This band ties a patient's lower leg to a powered exoskeleton shank, 128 mm below the knee. In front it is sewn to a stiff shin guard 140 mm tall, and a tee nut with an 8 mm shank passes through both at the middle of the shin. On the outer side of the calf the loop lies against the 10 mm thick arm that carries the guard. Two M4 button heads stand 2.2 mm proud of the arm there, 9 mm above and below the band's middle. When the knee straightens, the band pulls the calf forward with 367 N, and with 820 N at the drive's peak. It has to go round calves of up to 400 mm, and close behind the leg without a tool. Hook tape 1.5 mm thick goes under the free end, and edge tape on both sides. It sits against clothing for an hour at a time. Make 200 a year.

At the peak each side of the loop pulls 410 N. A band 70 mm wide and 5 mm thick carries that at 410 / 350 = 1.2 MPa, and the width spares the calf. It also leaves the guard standing 35 mm above and below.

The closed loop is about 128 × 142 mm inside at the lap, with corners of 54 to 60 mm radius and a girth of about 445 mm. That leaves room for the guard and its padding round a 400 mm calf.

The loop doesn't clear the two screw heads on the arm. As drawn they press 2.2 mm into the band, which leaves 2.8 mm of fabric between them and the calf. Holes in the band would miss them on some legs, because the guard can be set sideways on the arm and takes the band with it. So the arm's designer is asked to sink the heads. Two more such heads sit 29 mm further back on the arm, and the band meets them too once the guard is set more than about 3 mm outward. Before it is made, the arm needs counterbores 8.5 mm wide and 2.5 mm deep for all four heads, with screws 2 mm shorter. The heads then lie 0.3 mm below the arm's face, clear of the band at every setting.

The free end laps about 117 mm over the other, behind the leg. Nearly all of that carries hook tape, so the closure sees roughly 0.06 MPa at the peak. The fabric is faced with loop pile, which lets it close at any girth.

An 8 mm hole in front takes the tee nut's shank. The band is die-cut flat and shaped over a form, so it stands open while the leg is put in.

The model, in CadQuery:

```python
"""Shin band, closed, as on the left leg. y = 0 is its middle height, 128 below the knee's axis; the front is -x, and +z points away from the other leg. The right leg takes it upside down."""

from math import cos, radians, sin
import cadquery as cq

LINK_Z = 12  # axis of the shank's tube, outward from z = 0
CUFF_CLAMP_W = 38
CUFF_FACE = LINK_Z - CUFF_CLAMP_W / 2
PLATE_T, SHIN_ARM_T = 6, 10
BAND_T = 5
THIGH_BAND_W = 64
SHIN_BAND_W = 70
UPPER_LOOP, LOWER_LOOP, SHIN_LOOP = (40, 55, 46, 70), (40, 55, 30, 70), (14, 60, 22, 60)
BAND_Z = CUFF_FACE - PLATE_T - BAND_T  # inside of a thigh band's outer flat; the shin band's is SHIN_Z
SHIN_FRONT, SHIN_Z = -87, CUFF_FACE - SHIN_ARM_T - BAND_T
SHIN_MIDDLE = SHIN_Z - SHIN_LOOP[1] - SHIN_LOOP[2] / 2
BANDS = {"Upper": (UPPER_LOOP, THIGH_BAND_W, (0, BAND_Z), 36, -1), "Lower": (LOWER_LOOP, THIGH_BAND_W, (0, BAND_Z), 36, -1),
         "Shin": (SHIN_LOOP, SHIN_BAND_W, (SHIN_FRONT + SHIN_LOOP[0] / 2 + SHIN_LOOP[1], SHIN_Z), 80, 1)}
HOOK_T, BAND_TIP = 1.5, 5  # the band is faced with loop pile, so its hook tape closes anywhere along it


def at_x(x, way=1):
    """A face that looks along x; its coordinates are (way * y, z)."""
    return cq.Plane((x, 0, 0), (0, way, 0), (way, 0, 0))


def at_y(y, way=-1):
    """A face that looks along y; its coordinates are (-way * x, z)."""
    return cq.Plane((0, y, 0), (-way, 0, 0), (0, way, 0))


def polar(r, angle):
    return r * cos(radians(angle)), r * sin(radians(angle))


def holes(body, face, points, d, depth):
    """Holes from a face into the body."""
    return body.cut(cq.Workplane(face).pushPoints(points).circle(d / 2).extrude(-depth))


def walk(start, heading, moves, aside=0):
    """The straights (two points) and bends (three) of a strip. A move is a length, or (angle, radius) with left turns positive."""
    here, parts = cq.Vector(start), []
    for move in moves:
        right = cq.Vector(polar(1, heading - 90))
        if isinstance(move, tuple):
            angle, r = move[0], move[1] if move[0] > 0 else -move[1]
            centre = here - right * r
            parts.append([centre + cq.Vector(polar(r + aside, heading - 90 + angle * k / 2)) for k in range(3)])
            heading += angle
            here = centre + cq.Vector(polar(r, heading - 90))
        else:
            there = here + cq.Vector(polar(move, heading))
            parts.append([here + right * aside, there + right * aside])
            here = there
    return parts


def strip(plane, start, heading, moves, t):
    """The section of a folded or rolled strip; its thickness lies to the right of the path."""
    near, far = walk(start, heading, moves), walk(start, heading, moves, t)
    back = [points[::-1] for points in reversed(far)]
    sketch = cq.Workplane(plane).moveTo(near[0][0].x, near[0][0].y)
    for points in near + [[near[-1][-1], far[-1][-1]]] + back:
        if len(points) == 2:
            sketch = sketch.lineTo(points[1].x, points[1].y)
        else:
            sketch = sketch.threePointArc(points[1], points[2])
    return sketch.close()


def band_path(title):
    """Once round the limb; the free end laps over the other. Gives plane, start, heading and moves."""
    (flat, outer, straight, inner), _, (x, z), angle, side = BANDS[title]
    lap = BAND_T + HOOK_T
    moves = [straight + lap, (90, inner - lap), flat + 2 * (outer - inner), (90, inner), straight, (90, outer), flat, (90, outer), straight + lap, (angle, inner), BAND_TIP]
    return at_y(0, side), (lap - side * x - flat / 2 - outer, z - outer), -90, moves


def band(title, width, t):
    return strip(*band_path(title), t).extrude(width / 2, both=True)


result = holes(band("Shin", SHIN_BAND_W, BAND_T), at_x(SHIN_FRONT), [(0, SHIN_MIDDLE)], 8, BAND_T)
```
